The lathe user machines this top jaw to the shape of each workpiece, 25 to 120 mm across, and it then grips with 35 kN in coolant and chips. It sits on a sliding jaw 40 mm wide with 1.5 mm x 60° teeth over 70.5 mm; measured from the spindle axis with the jaws open, two M12 x 30 bolts stand at radius 65 and 95, in a nut whose 15.95 mm tongue rises 2.5 mm above the tips of the top jaw's own teeth, and the whole jaw can be reset up to 18 mm outward and closes by 4.4 mm. Nothing may swing beyond radius 160 or stand more than 63 mm above the tooth tips, and 1,200 are needed a year.

It has to be cut easily, again and again, so it is plain C45, milled from flat bar and left unhardened.

At 110 mm long, its nose stands at radius 15 when open and 10.6 when closed. Uncut jaws therefore take 25 mm work near mid-stroke. Reset fully outward, the heel's corners swing at radius 144. For 120 mm work, the cut face then still has 11 mm of steel before the nearest bolt counterbore.

The counterbores are 27 mm deep in the 42 mm height. This leaves 15 mm of jaw above the bolt heads to cut into, and puts 17.5 mm of each bolt inside the nut. A 16 x 5 mm groove takes the tongue. Groove and teeth run straight through, so each is cut in plain passes, and the teeth mesh at any setting.

The part in FreeCAD (millimetres):

```python
"""Soft jaw. Origin: heel, at the tips of the teeth."""

from math import radians, tan
import FreeCAD as App
import Part
from FreeCAD import Vector

EDGE = 0.5  # chamfer at edges and mouths of holes
PITCH = 1.5
TOOTH_ANGLE = 60
TOOTH_DEPTH = 1.05
TOOTH_GAP = 2 * TOOTH_DEPTH * tan(radians(TOOTH_ANGLE / 2))
SLOT_W, BOLT_PITCH = 16, 30
SOFT_L, SOFT_W, SOFT_H = 110, 40, 42
HEEL_TO_BOLT, GROOVE_DEPTH, BOLT_CBORE_D = 30, 5, 19
BOLT_HOLE_D, BOLT_CBORE_DEPTH = 13, 27
BOLT_XS = (-HEEL_TO_BOLT, -HEEL_TO_BOLT - BOLT_PITCH)
SOFT_TEETH = round(SOFT_L / PITCH) + 1

jaw = Part.makeBox(SOFT_L, SOFT_W, SOFT_H, Vector(-SOFT_L, -SOFT_W / 2, 0))
top_edges = [e for e in jaw.Edges if e.CenterOfMass.z > SOFT_H - 0.01]
jaw = jaw.makeChamfer(EDGE, top_edges)
jaw = jaw.cut(Part.makeBox(SOFT_L, SLOT_W, GROOVE_DEPTH, Vector(-SOFT_L, -SLOT_W / 2, 0)))

gaps = []
for i in range(SOFT_TEETH):
    x = -(i + 0.5) * PITCH
    profile = Part.makePolygon([
        Vector(x - TOOTH_GAP / 2, -SOFT_W, 0),
        Vector(x + TOOTH_GAP / 2, -SOFT_W, 0),
        Vector(x, -SOFT_W, TOOTH_DEPTH),
        Vector(x - TOOTH_GAP / 2, -SOFT_W, 0),
    ])
    gaps.append(Part.Face(profile).extrude(Vector(0, 2 * SOFT_W, 0)))
jaw = jaw.cut(gaps)

for x in BOLT_XS:
    jaw = jaw.cut(Part.makeCylinder(BOLT_HOLE_D / 2, SOFT_H, Vector(x, 0, 0)))
    jaw = jaw.cut(Part.makeCylinder(BOLT_CBORE_D / 2, BOLT_CBORE_DEPTH, Vector(x, 0, SOFT_H - BOLT_CBORE_DEPTH)))
    jaw = jaw.cut(Part.makeCone(BOLT_CBORE_D / 2, BOLT_CBORE_D / 2 + EDGE, EDGE, Vector(x, 0, SOFT_H - EDGE)))

result = jaw
Part.show(result)
```
